Heights are from the journal's collar; angles are at rest, opening positive.

- Links two springs so that an unpowered throttle rests slightly open.
- Turns on a 10 mm journal between heights 0 and 9.3.
- Return spring: coil 28 mm inside, top at 5.6. Its leg at 325°, height 4.8, reaches radius 20.6 and pushes toward closing with 0.33 to 0.49 N m.
- Housing stop: face near 303°, beyond radius 18, top at 3.1.
- Default spring: coil 14.2 to 17.2 mm across, heights 2.3 to 8.2. Its lower leg, at 75°, pushes toward closing; the upper stands at 85°, and at 141° before winding, with a gear peg up to 28° beyond it. Both reach radius 12.6.
- Gear: underside at 8.4, with a recess round the journal, 13.7 mm across and up to 9.3; hub radius 13.2; an edge at 22° drives the lever open through 77°.
- Bearing hub below: 23.8 mm across, with a 16 mm opening round the journal, top at 0.4. Room to radius 22, but 17.5 toward 90°.
- Lever and gear are wound while held 2 mm high.
- Greased, -40 to 120 °C; 100,000 a year.

Two springs, a stop and a gear meet here at different heights, which suits one moulding. PPS-GF40 stays stiff under constant spring load at 120 °C.

The body is a cup with a 1.2 mm floor and 1.3 mm wall. The default spring lies inside it and the return spring outside. A central sleeve, 9 mm long with a 10.2 mm bore, keeps the lever from tipping.

A 100° window through wall and brim passes the default spring's legs. The lower leg bears on its edge, and the rest leaves room for the upper leg and the gear's peg before winding.

From the 2.4 mm brim a peg hangs between the return spring's leg and the housing stop. It overlaps the stop by 1.5 mm, so the lever must be lifted over it and then drops behind it. A lug on top, from 22° to 60°, stands 1.5 mm into the gear's plane and takes its edge. It starts at radius 13.7, clear of the gear's hub.

The peg ends at height 1.6 and the lug at 9.9, so a lift of 2 mm clears the stop and the lug by 0.5 mm each. With an overlap of 2 mm there would be no gap: the peg would scrape over the stop, and the gear over the lug. The lifted peg still reaches 0.4 mm below the return spring's leg.

CAD program (OpenSCAD, mm):

```openscad
/* Default lever. Its axis is y, with +y up; the journal's collar is at y = 38.9 (COLLAR_Y). Angles run from +x toward +z. */

$fn = 96;
eps = 0.01;

DRAFT = 2;
SLOW = [1, 12, 49];
TOOTH = 360 / SLOW[2];
SECTOR_Y = 47.3;
SECTOR_R = 13.2;
SECTOR_FAN = [-12 * TOOTH, 3 * TOOTH];
INSERT_Y = 48.2;
LEVER_Y = 39.9;
LEVER_FLOOR = 41.1;
LEVER_BRIM = 44.5;
LEVER_TOP = 46.9;
LEVER_R = 12.1;
BRIM_R = 16.5;
BUSH_D = 10;
COLLAR_Y = 38.9;
NAVE_R = 6.35;
NAVE_PLAY = 0.2;
PEG_R = 20;
PEG_SWEEP = 20;
PEG_Y = 45.5;
REST_Y = 42;
CATCH = 1.5;  // lever and gear are wound while lifted by CATCH + 0.5
WINDOW = 100;
RETURN_WIRE = 1.6;
RETURN_R = 14.8;
RETURN_LAST = 5 * 360 + 325;
DEFAULT_WIRE = 1.5;
DEFAULT_FIRST = 75;
LEAN = tan(DRAFT);

// Sketch plane (x, z) that looks down, toward -y.
module fore(y) {
    translate([0, y, 0]) rotate([90, 0, 0]) children();
}

function polar(r, angle) = r * [cos(angle), sin(angle)];

// Points of an arc in n steps, less the given number of points at each end.
function arc(r, from, to, n, at = [0, 0], trim = 0) =
    [for (i = [trim : n - trim]) at + polar(r, from + (to - from) * i / n)];

function steps(sweep) = ceil($fn * abs(sweep) / 360);

// Arc of radius f that rounds corner p between its neighbours a and b.
function rounded(a, p, b, f) =
    let (
        u = (a - p) / norm(a - p),
        v = (b - p) / norm(b - p),
        half = acos(u * v) / 2,
        c = p + (u + v) / norm(u + v) * f / sin(half),
        s = p + u * f / tan(half) - c,
        e = p + v * f / tan(half) - c,
        from = atan2(s.y, s.x),
        turn = (atan2(e.y, e.x) - from + 540) % 360 - 180
    )
    arc(f, from, from + turn, steps(turn), c);

// A body of revolution along y, from corners [radius, y] or [radius, y, fillet].
module turned(points) {
    n = len(points);
    flat = [for (p = points) [p[0], p[1]]];
    rotate([-90, 0, 0])
        rotate_extrude()
            polygon([
                for (i = [0 : n - 1])
                    each len(points[i]) == 3
                        ? rounded(flat[(i + n - 1) % n], flat[i], flat[(i + 1) % n], points[i][2])
                        : [flat[i]]
            ]);
}

// Outline between two arcs and two rays, with all sides moved inward by inset.
function fan(inner, outer, start, end, inset = 0) =
    let (
        i = inner + inset,
        o = outer - inset,
        a = asin(inset / i),
        b = asin(inset / o),
        n = steps(end - start)
    )
    concat(arc(o, start + b, end - b, n), arc(i, end - a, start + a, n));

// Body through sections [y, outline], listed from the top down.
module loft(sections) {
    n = len(sections[0][1]);
    m = len(sections);
    polyhedron(
        points = [for (s = sections) for (p = s[1]) [p.x, s[0], p.y]],
        faces = concat(
            [[for (i = [0 : n - 1]) i]],
            [[for (i = [n - 1 : -1 : 0]) (m - 1) * n + i]],
            [
                for (k = [0 : m - 2], i = [0 : n - 1])
                    let (p = k * n + i, q = k * n + (i + 1) % n)
                    each [[q, p, p + n], [q, p + n, q + n]]
            ]
        ),
        convexity = 4
    );
}

// The radius at which a leg's straight part begins.
function knee(r, wire) = sqrt(r * (r + 4 * wire));

// Outline of a curved peg with corners of radius 0.3, grown by outset.
function peg_outline(inner, outer, start, end, outset) =
    let (
        f = 0.3,
        r = f + outset,
        i = inner + f,
        o = outer - f,
        a = asin(f / i),
        b = asin(f / o),
        n = steps(end - start),
        q = ceil($fn / 4)
    )
    concat(
        arc(r, start - 90, start + b, q, polar(o, start + b)),
        arc(o + r, start + b, end - b, n, trim = 1),
        arc(r, end - b, end + 90, q, polar(o, end - b)),
        arc(r, end + 90, end - a + 180, q, polar(i, end - a)),
        arc(i - r, end - a, start + a, n, trim = 1),
        arc(r, start + a + 180, start + 270, q, polar(i, start + a))
    );

// Both legs of the default spring lie in it; the lower one bears on its edge.
module lever_window() {
    rotate([0, -DEFAULT_FIRST, 0])
        translate([0, 0, 0.04 - DEFAULT_WIRE / 2])
            loft([
                for (y = [LEVER_TOP + 1, LEVER_FLOOR])
                    [y, fan(9, BRIM_R + 2, 0, WINDOW, (LEVER_FLOOR - y) * tan(3))]
            ]);
}

bore = (BUSH_D + NAVE_PLAY) / 2;
inside = LEVER_R - 1.4;
foot = COLLAR_Y + 0.1;
top = INSERT_Y - 0.2;

module lever() {
    difference() {
        turned([
            [bore, foot + 0.6], [bore + 0.2, foot], [NAVE_R - 0.1, foot], [NAVE_R, LEVER_Y, 0.4],
            [LEVER_R - 0.1, LEVER_Y, 0.5], [LEVER_R, LEVER_BRIM, 0.6], [BRIM_R, LEVER_BRIM], [BRIM_R, LEVER_TOP],
            [inside + 0.1, LEVER_TOP], [inside, LEVER_FLOOR], [NAVE_R, LEVER_FLOOR, 0.4],
            [NAVE_R - 0.1, top], [bore + 0.2, top], [bore, top - 0.6]
        ]);
        lever_window();
    }
}

// between the return spring's leg and the default stop
peg_end = REST_Y - CATCH;
root = 0.4;  // fillet where the peg meets the arm

module peg() {
    root_y = LEVER_BRIM - root;
    root_out = root / cos(DRAFT) - (PEG_Y - root_y) * LEAN;
    // flank of the peg, as [outset, y]
    flank = concat(
        [[root_out, PEG_Y]],
        arc(root, 90, 180 - DRAFT, ceil($fn / 4), [root_out, root_y]),
        [[-(PEG_Y - peg_end) * LEAN, peg_end]]
    );
    rotate([0, -RETURN_LAST, 0])
        translate([0, 0, 2 * LEAN - RETURN_WIRE / 2])
            loft([
                for (p = flank)
                    [p.y, peg_outline(knee(RETURN_R, RETURN_WIRE), PEG_R, -PEG_SWEEP, 0, p.x)]
            ]);
}

module arm() {
    fore(LEVER_TOP)
        linear_extrude(LEVER_TOP - LEVER_BRIM)
            intersection() {
                rotate(RETURN_LAST - PEG_SWEEP / 2 - 2)
                    polygon([polar(BRIM_R - 1, -32), polar(PEG_R + 3, -12), polar(PEG_R + 3, 12), polar(BRIM_R - 1, 32)]);
                circle(PEG_R + 0.8);
            }
    peg();
}

// the sector gear drives the lever by this lug
module lug() {
    fore(SECTOR_Y + CATCH)
        linear_extrude(SECTOR_Y + CATCH - LEVER_TOP + eps)
            polygon(fan(SECTOR_R + 0.5, BRIM_R, SECTOR_FAN[1], SECTOR_FAN[1] + 38));
}

union() {
    lever();
    arm();
    lug();
}
```
